Elbow joint of a robot, end of travel: a cushion is needed between a steel stop and the end of the groove that runs onto it.

The cushion lies on the stop's foot, centred on a radius of 51 mm about the joint, with its back against an upright steel face 8 mm high. That face lies in a plane through the joint axis and is the datum. The groove is 12 mm wide, and its floor passes 9 mm above the foot. Its end is round, radius 6; at the rated limit the tip of that end is 25.5° from the datum face. Contact should come within 2° after that.

The drive can push with 135 N m, which is 2.6 kN at this radius. Some grease is present. There is one at each end of the stop, so 2,400 a year.

The piece must give under 2.6 kN and come back, so I mould it in hard thermoplastic urethane, 70 Shore D, which also stands grease.

It is a curved bar, 9 mm wide and 8 thick, that follows the 51 mm radius. It spans 24°, so the groove's end meets it 1.5° past the limit. Its tip is round like the groove's end, and its back is flat against the steel.

The section is 9 × 8 = 72 mm² in a space of 12 × 9 = 108. When the bar has been squeezed by a third of its length it fills the groove and goes solid, which limits the travel. The mean stress in the bar is at first 2,650 / 72 = 37 MPa. How often it stands that is to be tested.

At 8 mm it can be moulded solid. The sides have 0.5° of draft. There are no holes, as it is glued in place.

The part in CadQuery (millimetres):

```python
"""J3 buffer."""

import math
import cadquery as cq


class Reducer:
    """A hollow strain wave unit: its flange seats on z = 0, its output looks up."""

    def __init__(self, *sizes):
        (
            self.frame, self.flange, self.thick, self.circle, self.screw, self.body,
            self.depth, self.face, self.tail, self.bore, self.shaft, self.output,
            self.output_circle, self.hub, self.hub_circle, self.hub_screw, self.dowel,
        ) = sizes


class Stop:
    """A steel block on a reducer's flange, with a buffer on a foot at each side of its nose.

    angle, span, nose and buffer are degrees; so is overrun, how far past each limit a buffer is met. dowel is diameter and length.
    """

    def __init__(self, *sizes):
        (
            self.angle, self.span, self.width, self.foot, self.height,
            self.nose, self.buffer, self.buffer_thick, self.overrun, self.dowel,
        ) = sizes


def polar(radius, angle, centre=(0, 0)):
    return centre[0] + radius * math.cos(math.radians(angle)), centre[1] + radius * math.sin(math.radians(angle))


SIZE_32 = Reducer(32, 147, 11, 132, 5, 115, 32.5, 25, -39.5, 36, 44, 97, 72, 50, 43, 4, 5)
SIZE_25 = Reducer(25, 115, 9, 102, 4, 90, 27.5, 21, -33.5, 29, 35, 76, 57, 42, 35.5, 3, 4)
SIZE_17 = Reducer(17, 84, 7, 74, 3, 64, 28.5, 20, -35.5, 19, 24, 54, 40, 31, 25, 3, 3)
REDUCERS = {"J1": SIZE_32, "J2": SIZE_32, "J3": SIZE_25, "J4": SIZE_17}
STOPS = {"J2": Stop(255, 68, 15, 6, 20, 72, 16, 7, 0.7, (8, 40)), "J3": Stop(285, 60, 11, 4, 12, 10, 24, 8, 1.5, (5, 20))}
BUFFER_ROOM = 1

joint = "J3"

stop, radius = STOPS[joint], REDUCERS[joint].circle / 2
width = stop.width - 2 * BUFFER_ROOM
thick = stop.buffer_thick
inner, outer = radius - width / 2, radius + width / 2
end = stop.buffer - math.degrees(width / 2 / radius)
draft = thick * math.tan(math.radians(0.5))

# The curved bar, begun 5 degrees early so that its flat end can be cut with draft
bar = (
    cq.Workplane("XZ")
    .polyline([(inner, 0), (outer, 0), (outer - draft, thick), (inner + draft, thick)])
    .close()
    .revolve(end + 5, (0, 0, 0), (0, 1, 0))
    .rotate((0, 0, 0), (0, 0, 1), -5)
)

# Its round end
cap = (
    cq.Workplane("XZ")
    .polyline([(0, 0), (width / 2, 0), (width / 2 - draft, thick), (0, thick)])
    .close()
    .revolve(180, (0, 0, 0), (0, 1, 0))
    .rotate((0, 0, 0), (0, 0, 1), end)
    .translate((*polar(radius, end), 0))
)

# Its flat end, on y = 0 at the foot
flat = (
    cq.Workplane("YZ")
    .polyline([(-draft, -thick), (2 * draft, 2 * thick), (-10, 2 * thick), (-10, -thick)])
    .close()
    .extrude(outer + 5)
)

buffer = bar.union(cap).cut(flat)

result = buffer
```
